At its rear our cart has a 2 mm steel panel, and the charger's two contacts reach in through it. Design the recess that holds the cart's side of the contact. Datum: panel's outer face, on the contact's centre.

An insulating block, 104 wide, 100 high and 12 thick, carries two copper bars 4 mm thick, whose faces belong 24 mm behind the panel's face. Two M4 threads in its back, 84 mm apart on the horizontal centre line, hold it. Four live M6 terminals stick out behind at ±19 across and ±28 up; their 14 mm washers and the lugs, reaching 22 mm sideways, need 4 mm of air to any steel.

Three hand controls with 12 mm threads and 17 mm nuts must sit inside, out of casual sight. A junction box with feet 92 mm apart, 30 mm deep, sits on top, outside. One per cart, 300 a year.

Everything hangs on one small box, so I fold it from a single 2 mm DC01 blank: 108 x 104 mm inside and 38 deep to the panel's back, with its rim flush in the panel's face. The corners stay open, which saves four welds, and the rim is welded to the panel from behind. The block leaves 2 mm all round.

Live terminals decide the back. Each pole has its own window, 92 x 32 mm, which gives 9 mm from washer to steel and 5 at the end of a lug. Between the windows a 24 mm strip remains for the block's two screws.

One side has three 12.2 mm holes, 24 mm apart, so the nuts don't touch. They face across the recess and can't be seen from straight behind. The roof has two 5 mm holes at 92 for pressed-in studs, which hold the junction box. An M5 stud needs about 7 mm from its centre to the sheet's edge, and a roof no longer than its bend, 104 mm, would leave 6, so its ends would bulge and grip the studs less. Above its bend the roof therefore grows by 2 mm at each end, to 108 mm: that gives 8 mm and still clears the sides. It is laser-cut, folded and painted with the panel.

The model, in CadQuery:

```python
"""Charge pocket. Folded tray, open at its corners; its rim stands flush in the panel's window, and is welded from behind. The inside of its back lies on z = 0; y is up and z points out to the rear, so the panel's outer face lies on z = 40."""

import cadquery as cq

SKIRT_T = 2
POCKET_W, POCKET_H, POCKET_DEPTH = 108, 104, 38
BAR_PITCH = 56
CHARGE_SCREW_X = 42
LUG_WINDOW_W = 92
LUG_WINDOW_H = 32
RELEASE_D = 12
RELEASE_DEPTH = 12
RELEASE_PITCH = 24
JUNCTION_PITCH = 92
CLEAR = {3: 3.4, 4: 4.5, 5: 5.5, 6: 6.6, 8: 9, 10: 11}
SIDES = (1, -1)


def pair(pitch, at=(0, 0)):
    return [(at[0] + i * pitch / 2, at[1]) for i in SIDES]


CHARGE_SCREWS = pair(2 * CHARGE_SCREW_X)
POCKET_SIDE = [((k - 0.5) * RELEASE_PITCH, 0) for k in range(3)]


def folded(plane, across, along, t):
    """A sheet bent up at right angles along two sides, with an inner bend radius of t."""
    inner = across / 2
    outer = inner + t
    rim = POCKET_DEPTH + t
    return (
        cq.Workplane(plane)
        .moveTo(-outer, rim)
        .lineTo(-outer, t)
        .tangentArcPoint((2 * t, -2 * t))
        .lineTo(outer - 2 * t, -t)
        .tangentArcPoint((2 * t, 2 * t))
        .lineTo(outer, rim)
        .lineTo(inner, rim)
        .lineTo(inner, t)
        .tangentArcPoint((-t, -t))
        .lineTo(-inner + t, 0)
        .tangentArcPoint((-t, t))
        .lineTo(-inner, rim)
        .close()
        .extrude(along / 2 - t, both=True)
    )


t = SKIRT_T
pocket = folded("XZ", POCKET_W, POCKET_H, t).union(folded("YZ", POCKET_H, POCKET_W, t))

# above its bend the roof is longer, so that the pressed-in studs have 8 mm to its ends
roof = cq.Workplane("XY", origin=(0, POCKET_H / 2, t)).box(POCKET_W, t, POCKET_DEPTH, centered=(True, False, False))
pocket = pocket.union(roof)

# each pole's window keeps its lug clear of the steel
windows = (
    cq.Workplane("XY")
    .rarray(1, BAR_PITCH, 1, 2)
    .rect(LUG_WINDOW_W, LUG_WINDOW_H)
    .extrude(-t)
    .edges("|Z")
    .fillet(8)
)
screws = cq.Workplane("XY").pushPoints(CHARGE_SCREWS).circle(CLEAR[4] / 2).extrude(-t)
pocket = pocket.cut(windows).cut(screws)

roof_holes = (
    cq.Workplane("XZ", origin=(0, POCKET_H / 2 + t, POCKET_DEPTH / 2))
    .pushPoints(pair(JUNCTION_PITCH))
    .circle(5 / 2)
    .extrude(t)
)
side_holes = (
    cq.Workplane("YZ", origin=(POCKET_W / 2, 0, POCKET_DEPTH - RELEASE_DEPTH))
    .pushPoints(POCKET_SIDE)
    .circle((RELEASE_D + 0.2) / 2)
    .extrude(t)
)

result = pocket.cut(roof_holes).cut(side_holes)
```
